Please design the plate that closes the top of a welded stand and carries a handling robot. Take the robot's vertical axis as datum, x forward.

The robot stands on three feet. Their M16 screws lie on a 520 mm circle at 0°, 120° and 240° and reach 17 mm below the feet. Two 12 mm pins, 30 mm long, sit on the same circle at 125° and 235°; 16 mm of each must stand out.

Below are four legs of 100 mm square tube, centred at x = 332 and −312, y = ±352. Aprons between them have their outer faces at x = 374 and −354, y = ±394. Legs and aprons are welded on.

The robot weighs 4.8 kN loaded and tilts with up to 8.5 kN m in any direction. The room is washed with disinfectant. Stay inside the 900 × 960 mm floor plate. We need 1,000 a year.

The plate has to resist washing, take welds and hold three heavily loaded threads. I use 304 stainless, 20 mm thick, laser-cut to 760 × 820 mm. That leaves 8 mm outside the legs all round for the weld.

The worst pull comes when one foot works against the other two, 390 mm away: 8,500 / 0.39 = 22 kN. Over 17 mm of M16 thread the sheared area is about π × 14.7 × 17 / 2 = 390 mm², so the stress is 56 MPa. Tightening loads the threads more: about 80 kN for a screw of class 8.8, or 205 MPa, against a shear strength of some 310 MPa for 304. A stronger screw is tightened no further. No nuts are needed, which matters because the aprons would hide them.

The threads go right through. The pin holes are blind and reamed 14 mm deep, so a 30 mm pin stands out by 16 mm and can't sink. All five holes are drilled through one jig, which keeps threads and pins in step. The corners have a 4 mm radius.

CAD program (CadQuery, mm):

```python
"""Pedestal top. The origin is the middle of the plate's underside; the robot's axis stands at x = -10."""

import math
import cadquery as cq

DRILL_POINT = 140


def polar(radius, angle):
    return radius * math.cos(math.radians(angle)), radius * math.sin(math.radians(angle))


TOP_LENGTH = 760
TOP_WIDTH = 820
TOP_THICK = 20
TOP_AHEAD = 10
FOOT_CIRCLE = 520
GUIDE_PINS = [polar(FOOT_CIRCLE / 2, a) for a in (125, -125)]

ROBOT_THREAD = 16
PIN_DIAMETER = 12
PIN_DRILL = PIN_DIAMETER - 0.2
PIN_DEPTH = 14

top_plate = (
    cq.Workplane("XY")
    .box(TOP_LENGTH, TOP_WIDTH, TOP_THICK, centered=(True, True, False))
    .edges("|Z")
    .fillet(4)
)

# robot threads
robot_threads = (
    cq.Workplane("XY", origin=(-TOP_AHEAD, 0, 0))
    .polarArray(FOOT_CIRCLE / 2, 0, 360, 3)
    .circle(ROBOT_THREAD / 2)
    .extrude(TOP_THICK)
)

# guide pin holes, reamed to the floor
pin_tip = PIN_DEPTH + PIN_DRILL / 2 / math.tan(math.radians(DRILL_POINT / 2))
pin_hole = (
    cq.Workplane("XZ")
    .polyline([(0, -pin_tip), (PIN_DIAMETER / 2, -PIN_DEPTH), (PIN_DIAMETER / 2, 1), (0, 1)])
    .close()
    .revolve(360, (0, 0), (0, 1))
)

result = top_plate.cut(robot_threads)
for x, y in GUIDE_PINS:
    result = result.cut(pin_hole.translate((x - TOP_AHEAD, y, TOP_THICK)))
```
